At the tail of a small FPV quadcopter, four loose things need a home in one part: the video antenna, two battery leads and a buzzer. Heights are from the lower plate, y from the craft's centre to the tail.

- Two hexagon standoffs, 3.5 mm across flats, stand at (±10.25, 62) between plates 18 mm apart. There are no spare screws.
- The antenna's stem is 4.4 mm thick. It leans back, rising at 49.5 degrees, on a line through y 74.3, height 12.2. A thin coaxial lead leaves its lower end.
- The leads, 3.5 mm over their sleeves, run rearward at x ±2.5, height 14.3, as far as y 60. From there they bend up and leave through a notch in the upper plate, ahead of the antenna. They get tugged at every pack change.
- The buzzer, 9 mm across and 5.5 long, lies along y with its centre at x 6.2, height 5.2.

A transmitter ends at y 58. In a 20 g crash the 3.5 g antenna pulls with 0.7 N, but it also gets hit and must bend away. 500 a year.

With no screws to spare, the part has to hold by stretch, and the antenna has to bend away when it is hit. Both point to TPU, injection moulded.

Two sleeves with 3.6 mm bores are pushed over the standoffs, whose corners measure 4.04 mm. A widened mouth at the bottom starts them. The sleeves are 18.2 mm high, so the upper plate squeezes them by 0.2 mm and they can't rattle.

Side cheeks, 2.2 mm thick, run back from the sleeves and carry a sloping web with a boss. The antenna's bore is 4.0 mm for the 4.4 mm stem and 8.5 mm deep, with a 2.8 mm hole on for the lead. It leans across the mould's opening, so it is drilled afterwards in a jig.

A comb between the sleeves grips the leads in 3.1 mm slots, so a tug stops there. The buzzer snaps into an 8.6 mm hole in a cross wall through a 7.5 mm mouth below.

The part in CadQuery (millimetres):

```python
"""Tail mount."""

import math
import cadquery as cq

ARM_T = 3.5
PLATE_T = 2.4
BAY_H = 18  # between middle plate and deck
FOOT_H = 8  # floor to the arms' undersides
Z_ARM = FOOT_H
Z_MIDDLE = Z_ARM + ARM_T
Z_BAY = Z_MIDDLE + PLATE_T
TAIL_POST = (10.25, 62)
LEAD_IN = 0.5
TAIL_H = BAY_H + 0.2  # the deck squeezes it
TAIL_CHEEK = [(59, 0, 0), (77.5, 0, 1.5), (81, 6, 2), (70.5, TAIL_H, 1), (59, TAIL_H, 0)]  # y, height over the middle plate, radius
TAIL_CHEEK_X, TAIL_CHEEK_T, TAIL_SLEEVE_D, TAIL_SLEEVE_BORE = 13.5, 2.2, 6.4, 3.6  # the bore is stretched over the hexagon's corners
TAIL_TUBE_D, TAIL_TUBE_L, TAIL_TIGHT = 7.5, 7, 0.4  # tight: on the antenna's stem, the battery leads and the buzzer
TAIL_WEB, TAIL_WALL, COAX_HOLE = (8.5, 3), (70.3, 2.4, 12.5), 2.8  # web: width, thickness; wall under it: y, thickness, height
COMB_Y, COMB_SIZE = 60.2, (2.4, 7.5)  # strain relief: thickness, height
VTX_H = 10.5
VTX_FOOT = 1.2
AERIAL_AT = (74.3, Z_BAY + 12.2)
AERIAL_RISE = 49.5
AERIAL_D = 4.4
AERIAL_SUNK = 1.5  # into the web
BUZZER_D = 9
BUZZER_AT = (6.2, 66.8, Z_BAY + 5.2)
BUZZER_MOUTH = 7.5
XT30_PINS = 5
SLEEVE_D = 3.5
Z_LEADS = Z_BAY + VTX_FOOT + VTX_H + 2.6


def pair(x, y):
    return [(x, y), (-x, y)]


def leaning(at, rise):
    """A plane on the centre line at (y, z), its normal leaning back at that rise."""
    angle = math.radians(rise)
    return cq.Plane(origin=(0, *at), xDir=(1, 0, 0), normal=(0, math.cos(angle), math.sin(angle)))


TAIL_SOCKET = leaning((AERIAL_AT[0], AERIAL_AT[1] - Z_BAY), AERIAL_RISE)
TAIL_INNER = TAIL_CHEEK_X - TAIL_CHEEK_T
COAX_DEPTH = 10


def tail_blank():
    """Two sleeves that grip the tail standoffs, with a boss for the video antenna, a comb for the battery leads and a clip for the buzzer."""
    wall_y, wall_t, wall_h = TAIL_WALL

    cheek = (
        cq.Workplane("YZ", origin=(TAIL_INNER, 0, 0))
        .polyline([(y, z) for y, z, _ in TAIL_CHEEK])
        .close()
        .extrude(TAIL_CHEEK_T)
    )
    for y, z, radius in TAIL_CHEEK:
        if radius:
            corner = cq.selectors.NearestToPointSelector((TAIL_INNER + TAIL_CHEEK_T / 2, y, z))
            cheek = cheek.edges(corner).fillet(radius)

    sleeves = cq.Workplane("XY").pushPoints(pair(*TAIL_POST)).circle(TAIL_SLEEVE_D / 2).extrude(TAIL_H)

    slot_w = SLEEVE_D - TAIL_TIGHT
    comb = (
        cq.Workplane("XZ", origin=(0, COMB_Y, TAIL_H))
        .moveTo(0, -COMB_SIZE[1] / 2)
        .rect(2 * TAIL_POST[0], COMB_SIZE[1])
        .extrude(COMB_SIZE[0] / 2, both=True)
        .pushPoints(pair(XT30_PINS / 2, 0))
        .slot2D(2 * (Z_BAY + TAIL_H - Z_LEADS) + slot_w, slot_w, 90)
        .cutBlind(COMB_SIZE[0], both=True)
    )

    buzzer_x, buzzer_z = BUZZER_AT[0], BUZZER_AT[2] - Z_BAY
    wall = (
        cq.Workplane("XZ", origin=(0, wall_y, 0))
        .moveTo(0, wall_h / 2)
        .rect(2 * TAIL_INNER, wall_h)
        .extrude(wall_t / 2, both=True)
        .pushPoints([(buzzer_x, buzzer_z)])
        .circle((BUZZER_D - TAIL_TIGHT) / 2)
        .cutBlind(wall_t, both=True)
        .pushPoints([(buzzer_x, buzzer_z - BUZZER_D / 2)])
        .rect(BUZZER_MOUTH, BUZZER_D)
        .cutBlind(wall_t, both=True)
    )

    web = cq.Workplane(TAIL_SOCKET).rect(2 * TAIL_INNER, TAIL_WEB[0]).extrude(-TAIL_WEB[1])
    tube = cq.Workplane(TAIL_SOCKET).circle(TAIL_TUBE_D / 2).extrude(TAIL_TUBE_L)

    underside = cq.Plane(origin=(0, TAIL_POST[1], 0), xDir=(1, 0, 0), normal=(0, 0, -1))
    return (
        cheek.union(cheek.mirror("YZ"))
        .union(sleeves)
        .union(comb)
        .union(wall)
        .union(web)
        .union(tube)
        .copyWorkplane(cq.Workplane(underside))
        .pushPoints(pair(TAIL_POST[0], 0))
        .cskHole(TAIL_SLEEVE_BORE, TAIL_SLEEVE_BORE + 2 * LEAD_IN, 82, TAIL_H)
    )


stem = AERIAL_D - TAIL_TIGHT
result = (
    tail_blank()
    .copyWorkplane(cq.Workplane(TAIL_SOCKET).workplane(offset=TAIL_TUBE_L))
    .pushPoints([(0, 0)])
    .cskHole(stem, stem + 2 * LEAD_IN, 90, TAIL_TUBE_L + AERIAL_SUNK)
    .pushPoints([(0, 0)])
    .hole(COAX_HOLE, TAIL_TUBE_L + COAX_DEPTH)
)
```
